- Seals the cover of a trough in a heated bed's rear face, so that spilled ink or solvent can't reach the 230 V heater leads inside.
- Datum: lower edge of the bed plate, at mid-length. The flat rear face is 365 mm long and runs from 4 mm below the datum to 15 mm above it.
- The trough's mouth is 336 mm long and runs from 2 to 13 mm up.
- The cover is a flat, stiff plate with the outline of the rear face. Four metal spacers, 6 mm across, stand at ±54 and ±162 mm, 9.9 mm up. They stop the cover 1.4 mm from the bed's face.
- Sheets lie on the bed's top, so nothing may rise above 15 mm.
- The bed works at 80 °C and may reach 100 °C.
- The cover comes off when a heater is changed.
- 150 a year.

The gap is fixed at 1.4 mm by the spacers, so the seal has to be soft and thicker than that. A 2 mm strip is squeezed by (2 - 1.4) / 2 = 30 %. Closed-cell silicone sponge takes the bed's 100 °C, and its closed cells don't soak up water or alcohol. Toluene and similar solvents do swell and soften silicone, so after such a spill the strip is changed before the bed is heated again.

The strip is 365 x 18.5 mm. It covers the rear face up to 0.5 mm below the bed's top, and runs unbroken across the trough. A window for the trough would leave only 1.5 mm of sponge along the top edge, over a length of 336 mm. That would be limp to fit and easy to misplace, just where spills run down. An upper edge flush with the bed's top would bulge a few tenths of a millimetre above it when squeezed by 30 %, into the way of the sheets. So the edge lies 0.5 mm lower, at 14.5 mm up. That still leaves 1.5 mm of sponge on the face above the trough.

Four 6 mm holes fit round the spacers, which locate the strip while the cover goes on. It is laser-cut from flat sponge, which needs no tool at 150 a year.

The model, in OpenSCAD:

```openscad
// Cover gasket, drawn lying flat: y points up the bed's rear face from the datum, z away from the face.

$fn = 96;

bed_l = 365;
closing_t = 4;
plate_t = 15;
cover_seal_t = 2;
bulge_room = 0.5; // the squeezed sponge bulges upward, and must stay below the bed's top
cover_screws = [for (x = [-162, -54, 54, 162]) [x, 9.9]];
cover_spacer_d = 6;
eps = 0.01;

// A strip over the rear face of the bed, up to the room for its bulge.
module rear_strip(thickness) {
    translate([-bed_l / 2, -closing_t, 0])
        cube([bed_l, closing_t + plate_t - bulge_room, thickness]);
}

// closed-cell silicone sponge
module gasket() {
    difference() {
        rear_strip(cover_seal_t);
        for (at = cover_screws)
            translate([at[0], at[1], -eps])
                cylinder(d = cover_spacer_d, h = cover_seal_t + 2 * eps);
    }
}

gasket();
```
